Technicians reach the compressor, motor and electrics of a vending kiosk through an opening in its back wall. Design the removable cover.

Positions are from the cabinet's left side (x) and the ground (z), as seen from the front.
- Opening: x 45 to 880, z 200 to 1,800 mm.
- The wall has 3.3 mm pilot holes for 4.2 mm screws at x 33 and 892, z 250, 750, 1,250 and 1,750; and at x 320 and 605, z 188 and 1,812.
- Keep clear of a cable gland whose top is at z 171.5 and another cover that starts at x 926.
- Warm air leaves around x 340, z 400, needing 500 cm² free. Cooler air enters around x 650, z 1,000, needing 100 cm².
- No finger may pass.
- An M5 earth connection is needed at x 820, z 1,250.
- One person lifts it off, so 8 kg at most.
- Indoors; 200 a year.

The weight limit settles the material. A sheet large enough to cover this opening, 883 x 1,648 mm and 1.52 thick, weighs about 5.7 kg in aluminium with its vents cut; in steel it would be over 16 kg. I use 5052 sheet, flat, so laser cutting gives the whole form.

The sheet laps the opening by 24 mm all round. That puts the screw line in the middle of the lap, and leaves 4.5 mm to the gland and 22 mm to the next cover. Twelve holes of 4.5 mm match the wall's pilots.

The vents are slots 70 x 7 mm, too narrow for a finger. Each opens 4.8 cm². The lower field has 120 of them, for 575 cm², and the upper one 24, for 115 cm². A 5.5 mm hole takes the earth screw. Corners have a 10 mm radius, and a router breaks the edges because the panel is carried by hand.

The model, in build123d:

```python
"""Rear panel, drawn flat as seen from the front: y is the height above the ground, and the face toward the wall lies on z = 0."""

from build123d import *

SKIN = 1.52
CLEAR = {3: 3.4, 4: 4.5, 5: 5.5, 6: 6.6, 8: 9}
SERVICE = (45, 880, 200, 1800)
LAP = 24
SERVICE_SCREWS = [(x, z) for x in (33, 892) for z in range(250, 1751, 500)] + [(x, z) for x in (320, 605) for z in (188, 1812)]
REAR_EARTH = (820, 1250)


def boss(d, z0, z1, at=((0, 0),), on=Plane.XY, mode=Mode.ADD):
    """Round bosses from z0 to z1 over a plane."""
    with Locations(*[on.location * Pos(x, y, (z0 + z1) / 2) for x, y in at]):
        Cylinder(d / 2, abs(z1 - z0), mode=mode)


def drill(d, at=((0, 0),), on=Plane.XY, depth=None):
    """Holes into the face that lies on a plane; without a depth, through 30 of metal on each side of it."""
    boss(d, -(depth or 30), 0 if depth else 30, at, on, Mode.SUBTRACT)


def rounded(w, h, r, at=(0, 0), inset=0):
    with BuildSketch() as sketch, Locations(at):
        RectangleRounded(w - 2 * inset, h - 2 * inset, max(r - inset, 3))
    return sketch.sketch


def between(x0, x1, y0, y1, r):
    return rounded(x1 - x0, y1 - y0, r, ((x0 + x1) / 2, (y0 + y1) / 2))


def cut_out(sketch):
    extrude(sketch, amount=10, both=True, mode=Mode.SUBTRACT)


def vents(at, across, up, length=70):
    """A field of slots, too narrow for a finger."""
    with BuildSketch() as field, Locations(at), GridLocations(length + 12, 16, across, up):
        SlotOverall(length, 7)
    return field.sketch


def cover(x0, x1, z0, z1):
    extrude(between(x0 - LAP, x1 + LAP, z0 - LAP, z1 + LAP, 10), amount=-SKIN)


with BuildPart() as part:
    cover(*SERVICE)
    cut_out(vents((340, 400), 6, 20))  # warm air from the condenser and the beater motor
    cut_out(vents((650, 1000), 4, 6))  # air for the electrics enters well below them
    drill(CLEAR[5], [REAR_EARTH])
    drill(CLEAR[4], SERVICE_SCREWS)

result = part.part
```
